- Forms the front, back and rear walls of an open recess in the right side of a forklift truck.
- The recess opens through a 5 mm side skin. The opening is 90 mm long and 125 mm high, with 12 mm corners. Its centre, on the skin's inner face, is the datum.
- Separate 3 mm plates close the recess above and below. Their inner faces are level with the opening's edges, 62.5 mm up and down.
- Behind the skin is a box-shaped post. It leaves 119 mm of depth, and length from 52 mm behind the datum to 60 mm ahead of it.
- The recess should be at least 75 mm deep.
- No load but knocks; rain and washing water get in.
- 300 a year.

Three walls in one strip leave only the joints to the skin and the two closing plates. I cut it from 3 mm S235 and bend it twice, with 4 mm inside radii, then weld it in.

The recess is 88 mm deep, which leaves 28 mm to the post's inner wall. The rear wall stands square to the skin, 2 mm behind the opening's edge. The front wall slopes: it meets the skin 12 mm ahead of the opening and reaches the back 12 mm behind that edge. The back itself is 80 mm long.

The strip is 149 mm high, so it runs 12 mm past the opening above and below. The closing plates sit between its walls and take 3 mm of that. The remaining 9 mm gives each plate a ledge for a fillet weld from outside the recess, where it does not show.

The part in CadQuery (millimetres):

```python
"""Right pocket. The recess in the side, drawn from above and about its own middle height.

x points out of the truck's right side, y forward, z up. The datum, the opening's centre on the skin's inner face, lies at (580, -1295, 0).
"""

import math
import cadquery as cq

SIDE_X = 585
SKIN_T = 5
TANK_OUT_X = SIDE_X - SKIN_T
POCKET, POCKET_X, POCKET_T = (-1340, -1250, 750, 875), 492, 3
BEND_R = 4  # inside radius


def polar(r, angle, about=(0, 0)):
    return about[0] + r * math.cos(math.radians(angle)), about[1] + r * math.sin(math.radians(angle))


def heading(a, b):
    return math.degrees(math.atan2(b[1] - a[1], b[0] - a[0]))


def band(path, t):
    """The corners of the section of sheet that lies to the right of a path, with sharp bends."""
    far = []
    for k, corner in enumerate(path):
        before, after = heading(*path[max(k - 1, 0):][:2]), heading(*path[min(k, len(path) - 2):][:2])
        turn = (after - before + 180) % 360 - 180
        far.append(polar(t / math.cos(math.radians(turn / 2)), before + turn / 2 - 90, corner))
    return path + far[::-1]


POCKET_WALL = [(TANK_OUT_X, POCKET[1] + 12), (POCKET_X, POCKET[1] - 12), (POCKET_X, POCKET[0] - 2), (TANK_OUT_X, POCKET[0] - 2)]

pocket = (
    cq.Workplane("XY")
    .polyline(band(POCKET_WALL, POCKET_T))
    .close()
    .extrude((POCKET[3] - POCKET[2]) / 2 + 12, both=True)
)

# the bends: inside corners, then outside corners
pocket = pocket.edges("|Z").edges(">>X[1]").fillet(BEND_R)
pocket = pocket.edges("|Z").edges("<X").fillet(BEND_R + POCKET_T)

result = pocket
```
